At the driven end of a conveyor drum, one piece has to close the drum's tube, run in its bearing and take the gearmotor's torque, 20 N·m rated and 36 N·m peak. From the bearing's inner side as datum, the bearing (20 × 47 × 14 mm) reaches 14 mm outward, and the gearmotor's hollow shaft, 20 mm with a 6 mm key, lies from 19 to 103 mm and is held on by a cap with an M8 screw; a loose spacer ring fills the 5 mm between bearing and hollow shaft. Inward, the drum's tube ends at 27 mm and is bored 77 H7, 20 mm deep; belt pull puts 400 N on this bearing. Needed: 40 a year.

Disc and journal are turned from one piece of S235 in a single chucking, so they run true to each other. Welding the disc into the tube could pull the journal askew, so it is pressed in. The disc is 77.06 mm with a band of +0.02, which gives 0.03 to 0.08 mm of grip in the H7 bore. At the loosest, about 6 MPa × 0.12 × 4840 mm² × 38.5 mm = 134 N·m, more than three times the peak.

A 25 mm neck leads out to the bearing, whose seat is 20.01 mm. The journal beyond it is 19.96 mm, so the gearmotor slides on freely, and so does the bearing until it reaches its tight seat. The keyway is 50 mm long and 3.5 mm deep; at 36 N·m its flank sees 3600 N / 154 mm² = 23 MPa. The journal stops at 102 mm, 1 mm inside the hollow shaft, so that the cap clamps the shaft and not the journal's end.

CAD program (CadQuery, mm):

```python
"""Drive hub."""

import math
import cadquery as cq

PITCH = {3: 0.5, 4: 0.7, 5: 0.8, 6: 1, 8: 1.25, 10: 1.5}
LEAD_IN = 0.5
SLIP = 0.04  # play of a pilot or a bonded seat, off the shaft
PRESS = {20: 0.01, 25: 0.01, 27: 0.02, 40: 0.02, 42: 0.02}  # interference of a bearing's ring, by the seat's diameter
CONVEYOR_W = 400
DRUM_L = 346
DRUM_BEARING = (20, 47, 14)
END_PLATE_T = 18
HUB_T, HUB_SEAT, HUB_PRESS, HUB_NECK = 20, 77, 0.06, 25
KEY_W, KEY_L, KEY_DEPTH, KEY_AT = 6, 50, 3.5, 56  # DIN 6885 A 6 x 6
GEARBOX_W = 84
DRIVE_JOURNAL = END_PLATE_T + GEARBOX_W


def tap_depth(m, engaged):
    return math.ceil(engaged + 4 * PITCH[m])


def drum_hub_profile(journal):
    """z = 0 lies on the bearing's inner side, and z points outward, to the gearmotor."""
    c, r, disc, face = LEAD_IN, DRUM_BEARING[0] / 2, (HUB_SEAT + HUB_PRESS) / 2, (DRUM_L - CONVEYOR_W) / 2
    seat = [(r + PRESS[DRUM_BEARING[0]] / 2, z) for z in (0, DRUM_BEARING[2] - c)]
    tip = [(r - SLIP / 2, DRUM_BEARING[2]), (r - SLIP / 2, journal - c)]
    return [
        (0, face - HUB_T),
        (disc - c / 2, face - HUB_T),
        (disc, face - HUB_T + c / 2),
        (disc, face),
        (HUB_NECK / 2, face),
        (HUB_NECK / 2, 0),
        *seat,
        *tip,
        (r - c, journal),
        (0, journal),
    ]


KEY_PLANE = cq.Plane(origin=(0, DRUM_BEARING[0] / 2 - KEY_DEPTH, KEY_AT), xDir=(0, 0, 1), normal=(0, 1, 0))

key = cq.Workplane(KEY_PLANE).slot2D(KEY_L, KEY_W).extrude(KEY_W)

hub = (
    cq.Workplane("XZ")
    .polyline(drum_hub_profile(DRIVE_JOURNAL))
    .close()
    .revolve(360, (0, 0, 0), (0, 1, 0))
    .cut(key)
    .faces(">Z")
    .workplane(origin=(0, 0, DRIVE_JOURNAL))
    .hole(8, tap_depth(8, 13))
)

result = hub
```
